Air must pass freely between a pipette and its controller while droplets and aerosol are caught, and this part does the catching, 10 million times a year. It sits in a smooth plastic bore that narrows from 5.3 mm to 4.9 mm over 20.3 mm toward the controller, with a recess at least 6.25 mm wide starting 1 mm below the wide end. It goes in from the narrow end through a 6.2 mm funnel, and its lower end stops 3 mm below the wide end. There is no ledge to hold it against 2.8 kPa of suction toward the controller or 20 kPa of blow-out the other way, and it must withstand gamma sterilising.

With no ledge, the plug has to hold itself by its own spring, which suits a soft polyester felt; polyester also withstands gamma rays. Air passes between the fibres, and no glue is needed.

At 6 mm across it still enters the 6.2 mm funnel freely. It is 10 mm long, so 7 mm lies in the narrowing bore, which squeezes it from 12% at the wide end to 14% at its upper end. Suction pulls it into the narrower part. Blow-out pushes it with at most 22 mm² × 0.02 MPa = 0.44 N. Friction is estimated at 5 N, which a push-out test must confirm.

A plain cylinder can be punched in one stroke from mat 10 mm thick, and it has no right or wrong way round at assembly. Once wet it chokes the flow, so it protects the controller but is no shut-off valve.

The part in CadQuery (millimetres):

```python
"""Filter plug."""

import cadquery as cq

PLUG_D = 6  # free size, squeezed 12 to 14% in the stem
PLUG_L = 10

plug = cq.Workplane("XY").circle(PLUG_D / 2).extrude(PLUG_L)

result = plug
```
